- Half of a fixed blade disc for the upper stages of a turbomolecular pump. Its blades lean against those of the rotor and hinder gas from returning.
- Two such discs a pump, each in two halves: 1,200 halves a year. The rotor is one piece, so halves slide in from the side.
- Heights are from the underside of the disc's rim.
- Rotor: the row above starts at +10.5 and the row below ends at −1.5. Both are 218 mm across with blades at 30 to 40°, and turn at 33,000 rpm. The hub between them is 90 across.
- Spacers clamp the rim from both sides. They are 220 inside, and the upper one has a collar of 226 bore round the rim.
- Chlorine-bearing gas at very low pressure; a sudden inrush of air is the worst load.
- Deposits are washed off in service.

At 1,200 a year, milling thin blades would be slow. One die slits, bends and blanks each half from 1.2 mm sheet instead. 5052-H32 takes the bend, whose inner radius equals the sheet's thickness, and nickel plating guards it against chlorine.

Each half has 19 blades at 35°. A blade is cut free at both ends and hangs on a flat spoke 2.4 mm wide. The spokes tie the inner rim to the outer one, which alone is clamped. Blades rise to 8.5 mm near the outer rim, which leaves 2 mm to the row above. The underside clears the row below by 1.5 mm.

The outer rim reaches 112.9 mm radius, 0.1 mm inside the collar, and the spacers grip its last 2.9 mm. The inner rim starts at 46.5 mm, 1.5 mm off the hub. Each straight edge stops 0.1 mm short of the middle, so two halves can't jam.

I estimate that the disc folds at about 100 mbar across it.

The part in CadQuery (millimetres):

```python
"""Upper stator half."""

from math import cos, radians, sin, tan
import cadquery as cq


def lifted(points, z):
    return [(r, h + z) for r, h in points]


TIP_R = 109
SPOKE, SLIT, KNEE, END_BAR, SPLIT = 2.4, 1.2, -1.8, 1.5, 0.1  # the discs are pressed from sheet
ROOT, ANGLE, THICK, COUNT = 50, 35, 1.2, 38
RIM_R = 113
INNER_RIM = 3.5


def spokes():
    pitch = (180 - 2 * END_BAR) / (COUNT // 2)
    return [END_BAR + pitch * (k + 1) for k in range(COUNT // 2)]


def window(inset=0):
    """The opening beside a spoke that lies along x; inset by the slit, it is the blade in the flat."""
    pitch = radians(spokes()[0] - END_BAR)
    inner, outer = ROOT + inset, TIP_R - 0.5 - inset
    far = (SPOKE / 2 + inset) / cos(pitch)
    return [(inner, -SPOKE / 2), (inner, far - inner * tan(pitch)), (outer, far - outer * tan(pitch)), (outer, -SPOKE / 2)]


def bend_allowance():
    """The bend's inner radius is one thickness."""
    return radians(ANGLE) * 1.38 * THICK


def on_bend(radius, angle):
    """The (y, z) point of the bend at a radius and angle about the knee."""
    return (KNEE - radius * sin(radians(angle)), 2 * THICK - radius * cos(radians(angle)))


flat = window(SLIT)
(inner, _), _, (outer, _), _ = flat
leaf = (
    cq.Workplane("XY")
    .polyline([(inner, KNEE), *lifted(flat[1:3], bend_allowance()), (outer, KNEE)])
    .close()
    .extrude(THICK)
    .rotate((0, KNEE, 2 * THICK), (-1, KNEE, 2 * THICK), ANGLE)
)
vane = (
    cq.Workplane("YZ", origin=(inner, 0, 0))
    .moveTo(-SPOKE / 2, 0)
    .lineTo(KNEE, 0)
    .threePointArc(on_bend(2 * THICK, ANGLE / 2), on_bend(2 * THICK, ANGLE))
    .lineTo(*on_bend(THICK, ANGLE))
    .threePointArc(on_bend(THICK, ANGLE / 2), (KNEE, THICK))
    .lineTo(-SPOKE / 2, THICK)
    .close()
    .extrude(outer - inner)
    .union(leaf)
)

half = cq.Workplane("XY", origin=(0, SPLIT, 0)).box(2 * RIM_R, RIM_R, THICK, centered=(True, False, False))
part = (
    cq.Workplane("XY")
    .circle(RIM_R - SPLIT)
    .circle(ROOT - INNER_RIM)
    .extrude(THICK)
    .intersect(half)
)
opening = cq.Workplane("XY").polyline(window()).close().extrude(THICK)
for angle in spokes():
    part = part.cut(opening.rotate((0, 0, 0), (0, 0, 1), angle))
for angle in spokes():
    part = part.union(vane.rotate((0, 0, 0), (0, 0, 1), angle))

result = part
```
